Two AAA cells lie side by side in a toy's remote, pointing opposite ways. This contact joins the plus of one to the minus of the other at one end of the bay.

Heights are from the bay's floor. The cells' axes lie 10.9 mm apart and 5.4 mm up. Two grooves in rails on the end wall take the contact from above. They are 0.45 mm wide, their bottoms lie 18.82 mm apart, and they run from 0.9 mm up to the rails' tops at 9.9 mm. Midway between the cells, against the wall, the 1.2 mm floor has a slot of 1.4 x 3 mm. It is open behind until the remote's circuit board is screwed down, 0.75 mm from the floor's back.

A coil spring is soldered on for the minus end. Each cell presses with about 5 N, and the current stays under 0.15 A. The contact must not lift out when cells are changed, and must not tarnish in damp storage. We use 100,000 a year.

Brass C260 solders well and folds without cracking, and nickel plating keeps it from tarnishing. A flat shape like this is blanked from 0.4 mm strip, which slides into a 0.45 mm groove.

The plate is 9 mm high and fills the grooves from 0.9 to 9.9 mm, so it is centred on the cells' axes. Both cells press it flat against the end wall, which takes their 5 N; the plate itself needs no stiffness.

Its body is 18.3 mm wide. Small barbs on each edge bring it to 18.9 mm, 0.08 mm more than the grooves allow, so they bite as it is pushed down.

That bite is slight, and cells are pulled out upward. So a 2 mm tab in the middle passes through the slot in the floor. Once the plate is seated, the tab is folded over behind the floor for 1.4 mm. The fold lies 2.2 mm below the plate's edge, which leaves 0.1 mm to the floor's back. It is 0.4 mm thick, so 0.25 mm is left to the circuit board: it must be pressed down flat before the board goes in.

The model, in CadQuery:

```python
"""AAA bridge."""

import cadquery as cq

RIB = 1.2
CONTACT_T = 0.4
CONTACT_W = 8
CONTACT_H = 9
CONTACT_TAB = (2, 6)
FOLD = (0.2, 1.4)
BARB = 0.3
AAA_PITCH = 10.9
AAA_BAY_TOP = 12.6
AAA_Z = 7.2

AAA_AXIS = AAA_BAY_TOP - AAA_Z


def contact_corners(width):
    """The right half of a flat contact: X across the cells, Y from the cells' axis toward the bay's floor."""
    w, h = width / 2, CONTACT_H / 2
    barbs = [corner for y in (-2.5, 1) for corner in ((w - BARB, y), (w, y + 0.1), (w, y + 0.5), (w - BARB, y + 2))]  # they bite into the groove
    return [(w - BARB, -h), *barbs, (w - BARB, h)]


def contact(width):
    right = contact_corners(width)
    left = [(-x, y) for x, y in reversed(right)]
    return (
        cq.Workplane("XY")
        .polyline(right + left)
        .close()
        .extrude(CONTACT_T)
        .faces("<Y or >Y")
        .edges("|Z")
        .fillet(0.5)
    )


def bridge(width, reach):
    (r, length), edge = FOLD, CONTACT_H / 2
    back = edge + reach + 0.1
    fold = (
        cq.Workplane("YZ")
        .moveTo(edge, 0)
        .lineTo(back - r, 0)
        .tangentArcPoint((back, -r), relative=False)
        .lineTo(back, -length)
        .lineTo(back + CONTACT_T, -length)
        .lineTo(back + CONTACT_T, -r)
        .tangentArcPoint((back - r, CONTACT_T), relative=False)
        .lineTo(edge, CONTACT_T)
        .close()
        .extrude(CONTACT_TAB[0] / 2, both=True)
    )
    return contact(width).union(fold)


result = bridge(CONTACT_W + AAA_PITCH, AAA_AXIS + RIB - CONTACT_H / 2)
```
